Two AAA cells lie side by side in a toy gamepad's plastic bay. At one end, each cell needs its own contact, with a lead soldered to it outside the bay. The same piece serves both poles: on one, a small coil spring is soldered to its face. The spring presses with about 3 N; the current is 50 mA in pulses. We need 400,000 a year.

Datum: the corner where the bay's end wall meets its roof, on the bay's centre line. The cell's axis is 5.7 mm to the side and 5.4 below the roof. A partition reaches 0.5 mm from the centre line, and the side wall is at 12.3. A rib stands 0.6 mm in front of the end wall, from 11.3 mm outward. The door closes 10.8 mm below the roof. The roof is 1.2 mm thick, with a slot 3.2 mm wide at 6.5 mm to the side, along the end wall: it runs from 0.7 mm in front of that wall's face to 0.3 behind it. Leads arrive above the roof, from beyond the end wall.

The end wall backs the plate, so 3 N hardly bends it, and thin strip will do. I stamp it from phosphor bronze 0.25 mm thick: it conducts, bears a sharp bend, and takes solder. Nickel plating keeps the face clean against the cell.

The plate is 11 mm wide and 10.4 high. Centred on the roof's slot, it keeps 0.5 mm from the partition and 0.3 from the side wall, and covers the cell's pole with room to spare. Its outer edge slides behind the rib, and the door clears it by 0.4 mm.

A tab 2.6 mm wide leaves the press straight, so it can go up through the slot. It is then bent outward over the roof, with an inside radius of one thickness. The bend locks the contact in the bay without another part, and the 3.2 mm that lie beyond the plate's back face are where the lead is soldered, clear of the cells.

The model, in build123d:

```python
"""End contact, with its tab bent as in the bay.

The origin is the middle of the plate's lower edge, on its back face: 10.4 mm below the brief's datum and 6.5 to the side.
x runs along the end wall, y up to the roof, z toward the cells.
"""

import math
from build123d import *

def oblong(p0, p1, q0, q1, r=0):
    return [(p0, q0, r), (p1, q0, r), (p1, q1, r), (p0, q1, r)]


DRAFT = 1
BAY_WALL = 1.2
CONTACT_T = 0.25
CONTACT_W = 11
CONTACT_H = 10.4
CONTACT_TAB_W, CONTACT_TAB_RISE, CONTACT_TAB_REACH = 2.6, BAY_WALL + 0.02, 3.2
END_CONTACT = (CONTACT_W / 2, [0])


def spot(axis, p, q, h):
    """The point (p, q) of a sketch square to the axis, at h along it."""
    return Vector({"x": (h, p, q), "y": (p, h, q), "z": (p, q, h)}[axis])


def inset(points, by):
    """The outline drawn in by so much; a third number is a corner's radius."""
    corners = [Vector(p[0], p[1]) for p in points]
    turn = math.copysign(1, sum(a.cross(b).Z for a, b in zip(corners, corners[1:] + corners[:1])))
    out = []
    for k, here in enumerate(corners):
        a, b = (here - corners[k - 1]).normalized(), (corners[(k + 1) % len(corners)] - here).normalized()
        moved = here + Vector(-a.Y - b.Y, a.X + b.X) * (turn * by / (1 + a.dot(b)))
        r = points[k][2] if len(points[k]) > 2 else 0
        out.append((moved.X, moved.Y, r and max(r - by * math.copysign(1, turn * a.cross(b).Z), 0.3)))
    return out


def outline(points, place, arcs=True):
    """A closed wire through corners (p, q, radius); place lays a corner into space."""
    corners, ends = [Vector(p[0], p[1]) for p in points], []
    ways = [((corners[k - 1] - c).normalized(), (corners[(k + 1) % len(corners)] - c).normalized()) for k, c in enumerate(corners)]
    halves = [math.acos(max(-1, a.dot(b))) / 2 for a, b in ways]
    runs = [(p[2] if len(p) > 2 else 0) / math.tan(h) for p, h in zip(points, halves)]
    room = [min(1, 0.9 * (c - corners[k - 1]).length / (runs[k] + runs[k - 1] + 1e-9)) for k, c in enumerate(corners)]
    for k, (c, (a, b), h) in enumerate(zip(corners, ways, halves)):
        run = runs[k] * min(room[k], room[(k + 1) % len(corners)])
        middle = c + (a + b).normalized() * (run * (1 - math.sin(h)) / math.cos(h)) if run and arcs else c
        ends.append([place(v.X, v.Y) for v in (c + a * run, middle, c + b * run)])
    edges = []
    for here, ahead in zip(ends, ends[1:] + ends[:1]):
        if here[0] != here[2]:
            edges.append(Edge.make_three_point_arc(*here) if arcs else Edge.make_bezier(*here))
        edges.append(Edge.make_line(here[2], ahead[0]))
    return Wire(edges)


def stack(axis, points, levels, smooth=False):
    """A loft through an outline at levels (h, inset) or (h, inset, rise of h with q)."""
    wires = [outline(inset(points, by), lambda p, q: spot(axis, p, q, h + sum(rise) * q), not smooth) for h, by, *rise in levels]
    return Solid.make_loft(wires, ruled=not smooth)


def slab(axis, points, h0, h1, draft=DRAFT, by=0):
    """An outline extruded from h0 to h1, narrowing by its draft."""
    if not draft:
        return Solid.extrude(Face(outline(inset(points, by), lambda p, q: spot(axis, p, q, h0))), spot(axis, 0, 0, h1 - h0))
    return stack(axis, points, [(h0, by), (h1, by + abs(h1 - h0) * math.tan(math.radians(draft)))])


def beyond(axis, h, side, size=150):
    """All that lies on one side of the level h."""
    return slab(axis, oblong(-2 * size, 2 * size, -2 * size, 2 * size), h, h + side * size, 0)


def blank_tab(x):
    """A tab as it is stamped, straight, from its right root to its left."""
    half, tip = CONTACT_TAB_W / 2, CONTACT_H + CONTACT_TAB_RISE + CONTACT_TAB_REACH + (0.75 * math.pi - 2) * CONTACT_T
    return [(x + half, CONTACT_H, 0.3), (x + half, tip, 0.5), (x - half, tip, 0.5), (x - half, CONTACT_H, 0.3)]


def contact_outline(half, tabs):
    return [(half, 0, 0.5), (half, CONTACT_H, 0.5), *(corner for x in tabs for corner in blank_tab(x)), (-half, CONTACT_H, 0.5), (-half, 0, 0.5)]


def contact(half, tabs):
    """Its tabs pass through the bay's roof, and are bent over on it."""
    t, y, wide = CONTACT_T, CONTACT_H + CONTACT_TAB_RISE, CONTACT_TAB_W / 2
    bent = [(y - 1, 0), (y, 0, t), (y, -CONTACT_TAB_REACH), (y + t, -CONTACT_TAB_REACH), (y + t, t, 2 * t), (y - 1, t)]
    with BuildPart() as part:
        add(slab("z", contact_outline(half, tabs), 0, t, 0).cut(beyond("y", y - 0.6, 1)))
        add([slab("x", bent, x - wide, x + wide, 0) for x in tabs])
    return part.part


result = contact(*END_CONTACT)
```
